- Purpose: a cross shaft in a hoist's mast head, with a push handle on each end. The same part serves in two places: as the boom's pivot, and lower down through the mast.
- Datum: the hoist's centre plane. All distances apply to both sides.
- Head plates: 16 mm holes, from 25.9 to 30.7 mm.
- Boom bushes: 16 mm bore, from 13.4 to 25.4 mm.
- Handle collars: 16 mm bore, from 30.7 to 68.7 mm. An M6 screw enters each from behind at 54.7 mm and must hold in this part.
- Boom load: 7 kN at rated load, 10.5 kN at proof.
- Handle load: 300 N at 200 mm, shared by two axles.
- The boom turns on the part; the part itself stays still.
- 2,400 a year.

A plain shaft fits every bore, so I turn it from 15.875 mm C45 bar with no steps. One part then serves both places.

The boom's load bends it between bush and plate: 3.5 kN x 8.9 mm = 31 Nm, or 79 MPa. A pull on a handle adds 150 N x 169 mm = 25 Nm at the plate. Together that is about 144 MPa, which medium-carbon steel takes easily.

The axle is 137.3 mm long, so it ends level with the collars. Chamfers of 1 mm help it through plates, bushes and mast. Two M6 cross holes, 54.7 mm from the middle, are drilled right through and tapped in a jig. The handle screws hold in them, and they stop the axle from turning or sliding, so it needs no head or clip. Zinc plating protects it.

CAD program (FreeCAD, mm):

```python
"""Handle axle."""

import FreeCAD as App
import Part
from FreeCAD import Vector

SHEET = 4.76
PIN = 15.875
WELD_PLAY = 0.5
MAST_W = 50.8
FORK = MAST_W + 2 * WELD_PLAY
COLLAR_L = 8
SLEEVE_L = 30
HANDLE_SCREW = 16
HEAD_Y = FORK / 2 + SHEET
AXLE_HALF = HEAD_Y + COLLAR_L + SLEEVE_L

screw_holes = [
    Part.makeCylinder(
        3,
        (PIN + 1) / 2,
        Vector(0, 0, side * (HEAD_Y + COLLAR_L + HANDLE_SCREW)),
        Vector(direction, 0, 0),
    )
    for side in (-1, 1)
    for direction in (-1, 1)
]

axle = Part.makeCylinder(PIN / 2, 2 * AXLE_HALF, Vector(0, 0, -AXLE_HALF))
end_edges = [e for e in axle.Edges if isinstance(e.Curve, Part.Circle)]
axle = axle.makeChamfer(1, end_edges).cut(screw_holes)

result = axle
Part.show(result)
```
